- Rear wall of a small walking robot's trunk. Datum: midway between the hip axes; x sideways, z up, in mm.
- Two hip servos lie against its front, axes fore and aft at (±33, 0). Each has a 20 mm horn, and four screws on a 15 mm square centred 20 above the axis.
- A matching front wall takes the servos' other faces: screws 20 above the axis and 7 to either side, and 27 above it. It also carries an M2 cover pillar at (0, 21). Common cutting data for both walls is wanted.
- Controller pillars, M3: (±29, 39) and (±29, 83). Cover pillars, M2: (±37, 61.5) and (±37, 83). The four pillars at z = 83 also hold the trunk's top plate: they screw into nuts in its flange, which lies against this wall's front.
- Folded side walls bolt on at (±51, 46), M2. The trunk's top is at z = 91; the cover, of 1 mm sheet, is 120 wide outside, and its sides end 0.5 mm behind this wall.
- A 30 × 15 converter with one M3 hole needs a seat inside the trunk, and leads must pass through to the rear. The two 2.8 mm battery leads are tied down beside the converter.
- Two 5.5 mm cable wraps are tied at (±42, 70).
- Each servo stalls at 1.5 N m.
- 1,000 a year, indoor use.

This wall has to hold two servos, a board and a converter without adding brackets. I cut it from 1 mm aluminium 5052-H32 by laser, and it needs only one bend. It is 119 mm wide, 0.5 mm less on each side than the cover, whose sides end behind it, and runs up to z = 91.

The converter's seat is a flap folded out of a 48 × 23 mm window. It gives a shelf 46 mm wide and 20 mm deep, and the hole it leaves is the passage for the leads.

Open cut-outs at the lower edge clear the 20 mm horns by about 0.7 mm. If this wall took a servo's whole stall torque, each of the four screws, 10.6 mm from their centre, would carry 1,500 / (4 × 10.6) = 35 N, which is little for 1 mm sheet.

The outline and the hole patterns of both servo faces are shared with the front wall, so a few holes here stay empty. The side-wall holes are 2.6 mm for M2, because they meet parts located across bends. Pairs of small slots take the ties of the cable wraps. A single slot in the shelf takes the tie of the battery leads, which closes round the shelf's edge.

CAD program (build123d, mm):

```python
"""Back plate."""

from functools import cache
from build123d import *

SHEET = 1
BEND_R = 1
FOLD = BEND_R + SHEET  # from the outside of a square bend to where the flat begins
RELIEF = 1  # notches where bends end
CORNER_R = 1
M2_CLEAR = 2.2
M3_CLEAR = 3.2
M2_LOOSE = 2.6  # where a screw meets its hole across two bends
SERVO_H = 40.5
FACE = SERVO_H / 2
HORN_R = 7
MOUNT, SQUARE = 20, 7.5  # centre of the mounting holes; half the side of their square on the idler face
DRIVE_FAR = (MOUNT + HORN_R, 0)
DRIVE_SCREWS = [(MOUNT, HORN_R), (MOUNT, -HORN_R), DRIVE_FAR]
IDLER_NEAR = [(MOUNT - SQUARE, SQUARE), (MOUNT - SQUARE, -SQUARE)]
IDLER_FAR = [(MOUNT + SQUARE, SQUARE), (MOUNT + SQUARE, -SQUARE)]
IDLER_SCREWS = IDLER_NEAR + IDLER_FAR
HIP_X = 33
SHOULDER_FACE = 58.5
TRUNK_HALF, TRUNK_TOP, WAIST = SHOULDER_FACE + SHEET, 91, 41
PLATE_Y = FACE + SHEET
PELVIS = [(20, -8), (23.5, 6), (30, 12.5), (30, 23.5), (36, 23.5), (36, 12.5), (42, 6.5), (44, 8), (49, 33)]
PELVIS_HOLES = [(-10, -2), (10, -2)]
SIDE_BOLT = (51, 46)
SHELF_Z, SHELF_W, SHELF_L = 37.5, 46, 19
BACK_SCREWS = [(x, z) for x in (-37, 37) for z in (61.5, 83)]
CHEST_SCREWS = [(-37, 84), (37, 84), (0, 21)]
BOARD_Z = 61
BOARD_HOLES = [(x, y) for x in (-29, 29) for y in (-22, 22)]
STEP_DOWN_BOLT = (-5, -9)
TIE_T = 0.8
TIE_SLOT = (3, 1.5)
SUPPLY_D = 2.8
ARM_WRAP_D = 5.5
ARM_ANCHOR = Vector(42, -PLATE_Y - ARM_WRAP_D / 2 - 0.2, 70)  # an arm's wrap, tied to the back plate
FEED_ANCHOR = Vector(2 * SHEET + SUPPLY_D - SHELF_W / 2 - 1.5, -11, SHELF_Z + SUPPLY_D / 2 + 0.2)  # the supply leads, tied to the shelf


def outline(points, radius=0, keep=lambda corner: False):
    """A polygon whose corners are rounded, except those that keep() picks."""
    with BuildSketch() as shape:
        Polygon(*points, align=None)
        if radius:
            fillet([v for v in shape.vertices() if not keep(v)], radius)
    face = shape.face()
    return face if face.normal_at().Z > 0 else -face


def both_sides(half):
    """The points of a right half, followed by their mirror images."""
    return half + [(-x, y) for x, y in reversed(half) if x]


def holes(spots, d=M2_CLEAR):
    with Locations(*spots):
        Circle(d / 2, mode=Mode.SUBTRACT)


def bend(start, end, outward, angle=90):
    """A bend about the line from start to end, swept right-handed from outward. Gives the outside of the flat that follows."""
    start, run, outward = Vector(start), Vector(end) - Vector(start), Vector(outward)
    with BuildSketch(Plane(start, x_dir=outward, z_dir=outward.cross(run))) as section:
        with Locations((BEND_R, 0)):
            Rectangle(SHEET, run.length, align=(Align.MIN, Align.MIN))
    revolve(section.sketch, Axis(start, run), angle)
    outward = outward.rotate(Axis((0, 0, 0), run), angle)
    return Plane(start + outward * FOLD, x_dir=run, z_dir=-outward)


PILLAR_SPOTS = [(x, BOARD_Z + y) for x, y in BOARD_HOLES]


def trunk_plate():
    """The shape that back and chest plate share; it carries the holes of both faces of the hip roll servos."""
    with BuildSketch() as plate:
        add(outline(both_sides([*PELVIS, (TRUNK_HALF, WAIST), (TRUNK_HALF, TRUNK_TOP)]), CORNER_R / 2))
        holes([(s * HIP_X + y, x) for s in (-1, 1) for x, y in DRIVE_SCREWS + IDLER_SCREWS])
        holes(PELVIS_HOLES + CHEST_SCREWS[2:])
        holes(both_sides([SIDE_BOLT]), M2_LOOSE)
    return plate.sketch


@cache
def make_back_plate():
    """The flap out of the cable window is the shelf for the step-down module."""
    y, sill = BEND_R - FACE, SHELF_Z - FOLD
    with BuildPart() as part:
        with BuildSketch(Plane.XZ.offset(FACE)):
            add(trunk_plate())
            with Locations((0, sill)):
                Rectangle(SHELF_W + 2 * RELIEF, SHELF_L + 4, align=(Align.CENTER, Align.MIN), mode=Mode.SUBTRACT)
            holes([(s * (SHELF_W + RELIEF) / 2, sill) for s in (-1, 1)], RELIEF)
            holes(BACK_SCREWS)
            holes(PILLAR_SPOTS, M3_CLEAR)
            with Locations((0, ARM_ANCHOR.Z)), GridLocations(2 * ARM_ANCHOR.X, ARM_WRAP_D + TIE_T + 0.4, 2, 2):
                SlotOverall(*TIE_SLOT, mode=Mode.SUBTRACT)
        extrude(amount=SHEET)
        half = SHELF_W / 2
        bend((half, y, sill), (-half, y, sill), (0, -1, 0))
        with BuildSketch(Plane.XY.offset(SHELF_Z - SHEET)):
            add(outline([(-half, y), (half, y), (half, y + SHELF_L), (-half, y + SHELF_L)], CORNER_R, lambda v: v.Y == y))
            holes([STEP_DOWN_BOLT], M3_CLEAR)
            with Locations((2 * FEED_ANCHOR.X + half + TIE_T / 2, FEED_ANCHOR.Y)):
                SlotOverall(*TIE_SLOT, rotation=90, mode=Mode.SUBTRACT)
        extrude(amount=SHEET)
    return part.part


result = make_back_plate()
```
